This deck closes the top of a robot's book bin, carries electronics, and steadies the mast in front.

x is sideways, y rearward from the body's axis, heights from the floor:
- Four posts, inner faces at x ±166.5, M5 threads at y ±110, height 917.
- Books and bin walls reach 893; the skin's inner radius is 243.
- Mast: seats at y −227, M4 threads at x ±62, height 855; 100 N fore and aft.
- Camera mount ahead of that seat: M4 at x ±36, height 845, and an 18 mm cable hole between.
- M4 fixings: printer ±51, ±40 about (−92, −34); computer ±66, ±40 about (85, 45); reader ±67.5, ±98.5 about (80, 45); latch, two, 37 apart, square to the radius at (103.4, 194.5).
- M3: circuit board ±40, ±50 about (−85, 117).
- The latch's 10 mm square bolt drops through; a 6 mm sensor at (72, 221); cables at (0, −168), in a 28 mm hole.
- 150 a year.

One sheet can do all three jobs if it is bent where it meets posts and mast. I laser-cut it from 3 mm aluminium 5052-H32, which bends without cracking and keeps weight down high in the robot.

Its underside lies at 897 mm, just over the books. The side flanges turn up 30 mm and meet the posts there, so they don't hang into the bin. In front, a tongue 160 mm wide runs out to the mast and turns down 75 mm, where it takes the mast's screws and the camera's. The mast's 100 N acts 43 mm below the sheet. Beside the 28 mm cable hole, 132 mm of width is left, and the stress is 22 MPa.

Clinch nuts give real threads in thin sheet, 14 of M4 and four of M3. The latch's bolt measures 14.1 mm over its corners and drops through a 16 mm hole. The round rear edge stays 3 mm off the skin.

The part in build123d (millimetres):

```python
"""Electronics deck. The sheet's underside lies at z = 0, which is 897 above the floor; x and y are the brief's."""

import math
from functools import cache
from build123d import *

DRUM_R = 245
DRUM_T = 2
RECEIPT_AT = (-92, -34)
THIN = 1.5
UNIT_EAR = 12
BOARD_EDGE = 5
DUCT_Y = -168
DUCT_D = 28
UPRIGHT_Y = 110
BIN_X = 165
BIN_Y = (-148, 130)
TRAY_Z, TRAY_T, TRAY_FLANGE, TRAY_SCREW, TONGUE_W, TONGUE_Z = 897, 3, 30, 20, 160, 825
MAST_X = 62
MAST_N = 228
TIE_Z = 855
CLINCH = {3: (4.2, 6.3, 1.5), 4: (5.4, 7.9, 2), 6: (8.7, 11, 4)}  # self-clinching nuts: hole, body, height
RIVET_HEAD = (9, 1)
LOCK_ANGLE = 152
LOCK_L = 30.2
LATCH_HOLES = 37
BOLT = 10
REED_ANGLE = 162
REED_R = 232
REED = (6, 20)
PRINTER, COMPUTER, COMPUTER_AT = (90, 100, 76), (120, 100, 30), (85, 45)
READER_AT = (80, 45)
SHIELD_HOLES = (135, 197)
NECK_BOARD, NECK_BOARD_AT = (90, 110), (-85, 117)
WEDGE_Z = 845
WEDGE_SCREWS = 72
CABLE_HOLE = 18
TRAY_TOP = TRAY_Z + TRAY_T
FRAME_R = DRUM_R - DRUM_T - 0.2
SEAT_N = MAST_N - RIVET_HEAD[1]  # the heads of the mast's rivet nuts
SIDES = (-1, 1)
CORNER = (Align.MIN, Align.MIN)
FLIP = Rot(180, 0, 0)
CLEAR = {3: 3.4, 4: 4.5, 5: 5.5, 6: 6.6, 8: 9}
WIDE = {4: 5, 5: 6}  # where bent, rolled and formed pieces meet


def sin(angle):
    return math.sin(math.radians(angle))


def cos(angle):
    return math.cos(math.radians(angle))


def polar(r, angle, z=0):
    return Vector(r * sin(angle), -r * cos(angle), z)


def facing(at, way, x=None):
    """A place whose z points that way."""
    return Plane(origin=at, x_dir=x, z_dir=way).location


def corners(x, y, at=(0, 0)):
    return [(at[0] + i * x, at[1] + j * y) for i in SIDES for j in SIDES]


def ear_holes(unit, at=(0, 0)):
    return corners(unit[0] / 2 + UNIT_EAR / 2, unit[1] / 2 - 10, at)


def board_holes(board, at=(0, 0)):
    return corners(board[0] / 2 - BOARD_EDGE, board[1] / 2 - BOARD_EDGE, at)


def pair(x, y):
    return [(side * x, y) for side in SIDES]


def spots(frame, *points):
    return [(frame * Pos(*p)).position for p in points]


def plan(frames, points):
    """Where those points of each frame lie, seen from above."""
    return [(p.X, p.Y) for frame in frames for p in spots(frame, *points)]


LATCH_PLACE, LATCH_BOLTS = Rot(0, 0, LOCK_ANGLE - 90) * Pos(DRUM_R - LOCK_L + 0.5 + BOLT / 2, 0, TRAY_TOP), [(0, side * LATCH_HOLES / 2) for side in SIDES]
REED_PLACE = Pos(polar(REED_R, REED_ANGLE, TRAY_TOP))
SHIELD_POSTS = corners(SHIELD_HOLES[0] / 2, SHIELD_HOLES[1] / 2)
TRAY_BOLTS = ear_holes(PRINTER, RECEIPT_AT) + ear_holes(COMPUTER, COMPUTER_AT) + [(x + READER_AT[0], y + READER_AT[1]) for x, y in SHIELD_POSTS] + plan([LATCH_PLACE], LATCH_BOLTS)
WEDGE_FIXES = [facing((x, -SEAT_N, WEDGE_Z), (0, 1, 0)) for x, _ in pair(WEDGE_SCREWS / 2, 0)]


def holes(d, places, reach=20):
    """Through holes at those places."""
    with Locations(*places):
        Cylinder(d / 2, reach, mode=Mode.SUBTRACT)


@cache
def flange(width, t, height):
    """A right-angle bend of inner radius t and its leg: it starts at x = 0 on a sheet from z = 0 to t."""
    with BuildPart() as leg:
        with BuildSketch(Plane.XZ):
            with Locations((0, 2 * t)):
                Circle(2 * t)
                Circle(t, mode=Mode.SUBTRACT)
            Rectangle(2 * t, 2 * t, align=CORNER, mode=Mode.INTERSECT)
            with Locations((t, 2 * t)):
                Rectangle(t, height - 2 * t, align=CORNER)
        extrude(amount=width / 2, both=True)
    return leg.part


root, tongue, span = BIN_X + THIN - 2 * TRAY_T, SEAT_N - 2 * TRAY_T, 2 * UPRIGHT_Y + 30
with BuildPart() as deck:
    with BuildSketch():
        with Locations((0, BIN_Y[0])):
            Rectangle(2 * root - 2 * TRAY_T, 2 * DRUM_R, align=(Align.CENTER, Align.MIN))
        Circle(FRAME_R - 3, mode=Mode.INTERSECT)
        Rectangle(2 * root, span)
        Rectangle(TONGUE_W, tongue, align=(Align.CENTER, Align.MAX))
    extrude(amount=TRAY_T)
    with Locations(*[Rot(0, 0, a) * Pos(root, 0) for a in (0, 180)]):
        add(flange(span, TRAY_T, TRAY_FLANGE))
    with Locations(Rot(0, 0, -90) * Pos(tongue, 0, TRAY_T) * FLIP):
        add(flange(TONGUE_W, TRAY_T, TRAY_TOP - TONGUE_Z))
    holes(DUCT_D, [(0, DUCT_Y)])
    holes(1.6 * BOLT, plan([LATCH_PLACE], [(0, 0)]))
    holes(REED[0] + 0.1, plan([REED_PLACE], [(0, 0)]))
    holes(CLINCH[4][0], TRAY_BOLTS)
    holes(CLINCH[3][0], board_holes(NECK_BOARD, NECK_BOARD_AT))
    holes(WIDE[5], [facing((x, y, TRAY_SCREW), (1, 0, 0)) for x, y in corners(BIN_X, UPRIGHT_Y)])
    holes(WIDE[4], [facing((side * MAST_X, -SEAT_N, TIE_Z - TRAY_Z), (0, 1, 0)) for side in SIDES])
    holes(CLEAR[4], [Pos(0, 0, -TRAY_Z) * p for p in WEDGE_FIXES])
    holes(CABLE_HOLE, [facing((0, -SEAT_N, WEDGE_Z - TRAY_Z), (0, 1, 0))])

result = deck.part
```
